Compressed air clamps the axes of a machine table. In each of three brakes, this ring-shaped part turns air pressure into a force on a thin brake disc.

Distances are behind the fixed shoulder that the disc is pressed against, in mm.

- Housing: bore 148, smooth from the shoulder to 13.
- Cover: hub 57.9 across through the middle, and a stop at 15.5.
- Brake disc: 0.5 thick, 147 across. It is to be gripped at 72 mean radius.
- Stroke: 0.7, ending with the disc against the shoulder.
- Return spring: a flat disc, 130 across and 1 thick. Its middle is fixed to the hub at 7.5; its rim, with twelve M3 screws on a 122 circle, moves with this part from 7 when released.
- Air: 6 to 8 bar from behind, with at least 8 kN wanted on the disc at 6 bar.
- Oil or dry air in front.
- 600 a year.

Between a 148 mm bore and a 58 mm hub, the air acts on 14,560 mm². At 6 bar that is 8.7 kN, and about 8.2 kN after springs and seals.

The piston is turned from C45. Its clamping face, both sliding diameters and their grooves are cut in one chucking, so it presses evenly. It has 0.1 mm of play on each diameter. A 2 mm O-ring with 1.7 mm of room seals each one, and the outer groove stays within the smooth part of the bore.

- The body is 8.5 mm thick. A narrow nose at the rim stands 5.8 mm forward, from 141 mm outward: it grips the disc at 72 mm radius and leaves room for the return spring and its screw heads.
- The spring's fixed middle lies 0.5 mm behind the face it is screwed to. A recess 1.5 mm deep keeps the piston clear of it: 1.5 − 0.5 − 0.7 = 0.3 mm at full stroke.
- The M3 holes are blind, with 2 mm left, so no air leaks through them.

CAD program (FreeCAD, mm):

```python
"""Brake piston. z = 0 lies 74 mm in front of the fixed shoulder, here called the anvil; the back is toward -z."""

import math
import FreeCAD as App
import Part
from FreeCAD import Vector

EDGE = 0.5  # broken edges
GROOVE_W = 2.7
SLIDING_GROOVE = 1.7
ANVIL_AT = 74
BRAKE_STROKE = 0.7
BRAKE_BORE = 148
BRAKE_HUB = 58
DISC_T = 0.5
PISTON_NOSE, PISTON_FRONT, PISTON_BACK, PISTON_PLAY = ANVIL_AT + DISC_T + BRAKE_STROKE, 81, 89.5, 0.1  # the stroke ends with the disc bent onto the anvil
PISTON_RING_AT, HUB_RING_AT, PISTON_RELIEF = 84.5, 86, 1.5  # the relief keeps the piston off the spring disc's fixed middle through the whole stroke
SPRING_OUTER_PCD = 122
SPRING_SCREWS = 12
PISTON_RECESS = 141


def ring_of(pcd, count, z=0):
    angles = [2 * math.pi * k / count for k in range(count)]
    return [Vector(pcd / 2 * math.cos(a), pcd / 2 * math.sin(a), z) for a in angles]


def drill(shape, places, d, depth):
    """Holes that go in against z from each place."""
    return shape.cut([Part.makeCylinder(d / 2, depth, p, Vector(0, 0, -1)) for p in places])


def ring(d0, d1, z0, z1):
    """A plain ring about z, between two diameters and two heights."""
    base = Vector(0, 0, z0)
    d0, d1 = sorted((d0, d1))
    return Part.makeCylinder(d1 / 2, z1 - z0, base).cut(Part.makeCylinder(d0 / 2, z1 - z0, base))


def chamfer_rim(shape, d, z, size):
    """Chamfers the round edge of diameter d at height z."""
    rim = [e for e in shape.Edges
           if isinstance(e.Curve, Part.Circle)
           and abs(e.Curve.Radius - d / 2) < 1e-4
           and abs(e.Curve.Center.z - z) < 1e-4]
    return shape.makeChamfer(size, rim)


def radial_groove(d, z, inward, deep):
    """O-ring groove that seals against diameter d."""
    return ring(d - inward * 2 * deep, d, z - GROOVE_W / 2, z + GROOVE_W / 2)


PISTON_TAPS = [(ring_of(SPRING_OUTER_PCD, SPRING_SCREWS, -PISTON_FRONT), 3, 6.5)]

outer, inner = BRAKE_BORE - PISTON_PLAY, BRAKE_HUB
piston = ring(inner, outer, -PISTON_BACK, -PISTON_NOSE)
piston = piston.cut(Part.makeCylinder(PISTON_RECESS / 2, PISTON_FRONT - PISTON_NOSE, Vector(0, 0, -PISTON_FRONT)))
piston = chamfer_rim(piston, outer, -PISTON_NOSE, EDGE)
piston = chamfer_rim(piston, outer, -PISTON_BACK, 1.5)
piston = chamfer_rim(piston, inner, -PISTON_BACK, EDGE)
piston = piston.cut(radial_groove(BRAKE_BORE, -PISTON_RING_AT, 1, SLIDING_GROOVE))
piston = piston.cut(radial_groove(BRAKE_HUB - PISTON_PLAY, -HUB_RING_AT, -1, SLIDING_GROOVE))
piston = piston.cut(ring(inner, SPRING_OUTER_PCD - 8, -PISTON_FRONT - PISTON_RELIEF, -PISTON_FRONT))
piston = drill(piston, *PISTON_TAPS[0])

result = piston
Part.show(result)
```
